A feeder's slide ends its working stroke against two soft stops, one on each guide rod. This is that stop; we use 600 a year.

The datum is the steel face from which the rod leaves. The rod is 23.94 mm across, and the stop sits on it against that face. The side of the machine is 23 mm from the rod's axis. The slide's flat face comes from the other side and has a 33 mm opening round the rod.

The slide and its strip, 12 kg together, arrive at about 0.2 m/s, up to 120 times a minute. Air then holds the slide against the pair with up to 724 N. The slide must never come nearer than 7.5 mm to the datum, or the piston inside hits its end wall. Every millimetre beyond that costs feed length. Expect oil. The stop must stay in place by itself and change without special tools.

The pair has to absorb 0.5 × 12 × 0.2² = 0.24 J and still keep 7.5 mm. I make the collar 9 mm thick in TPU of 95 Shore A, a tough polyurethane that stands oil. With a modulus of about 50 MPa, the blow and the air's push together squeeze it some 0.5 mm, well inside the 1.5 mm that is free.

The outside is 44 mm, 1 mm short of the machine's side. The slide touches only outside its 33 mm opening, on roughly 500 mm² a collar, so 724 N gives about 0.7 MPa.

The bore is 23.34 mm, which is 0.6 mm under the rod. The collar is stretched on by hand, grips by itself and pulls off the same way. Small chamfers keep the edges from tearing.

A plain ring like this is simply turned from bar, so it needs no mould.

CAD program (CadQuery, mm):

```python
"""Bumper collar."""

import cadquery as cq

RUN = 0.06
PRESS_SOFT = 0.6
EDGE = 0.5
ROD_D = 24
COLLAR_D, COLLAR_T = 44, 9

bore = ROD_D - RUN - PRESS_SOFT

result = (
    cq.Workplane("XY")
    .circle(COLLAR_D / 2)
    .circle(bore / 2)
    .extrude(COLLAR_T)
    .faces("<Z or >Z")
    .edges()
    .chamfer(EDGE)
)
```
